- Job: keep the two frame plates of a washing drone 42 mm apart near their side edges, and pass the weight of a battery tray into both.
- Upper plate: 2 mm thick, with a 4.5 mm hole on the part's axis.
- Lower plate: 3 mm thick, same hole. The tray's 2 mm flange lies under it, on the same axis.
- The lower plate's edge is 8 mm from the axis.
- Load: four of these hold a tray with a 2.75 kg battery, whose centre is 64 mm outboard of their line. The flange pries on its inner edge, 8 mm inboard. In a 3 g landing each part is pulled with about 180 N.
- Spray and damp air reach it.
- 480 a year.

The plates fix the length at 42 mm and the holes suggest M4, so the free choices are the diameter and the way of making it.

I turn it from 8 mm 6061-T6 bar and anodise it. Eight millimetres leaves 2 mm of wall round an M4 thread and stays inside the plate's edge. The 180 N pull on the 38 mm² left round the thread is about 5 MPa, so strength doesn't ask for more.

Both ends have the same blind thread, 9.5 mm deep, so the part can't be fitted upside down. An M4 × 10 screw through the upper plate enters by 8 mm. An M4 × 12 through lower plate and tray enters by 7 mm. Neither reaches the bottom. The ends have 0.5 mm chamfers.

The model, in CadQuery:

```python
"""Standoff."""

import cadquery as cq

PITCH = {3: 0.5, 4: 0.7, 5: 0.8}
TAP_DEPTH, TAP_RUNOUT = 9.5, 2
LEAD_IN = 0.5
PLATE_GAP = 42
STANDOFF_D = 8


def tapped(size, depth=TAP_DEPTH):
    """A blind thread, with the tap drill's run-out and point."""
    core = size - PITCH[size]
    drilled = depth + TAP_RUNOUT
    return (
        cq.Workplane("XZ")
        .polyline([
            (0, 0),
            (size / 2, 0),
            (size / 2, depth),
            (core / 2, depth),
            (core / 2, drilled),
            (0, drilled + 0.3 * core),
        ])
        .close()
        .revolve(360, (0, 0), (0, 1))
    )


length = PLATE_GAP
thread = tapped(4)

result = (
    cq.Workplane("XY")
    .circle(STANDOFF_D / 2)
    .extrude(length)
    .faces("<Z or >Z")
    .edges()
    .chamfer(LEAD_IN)
    .cut(thread)
    .cut(thread.mirror("XY").translate((0, 0, length)))
)
```
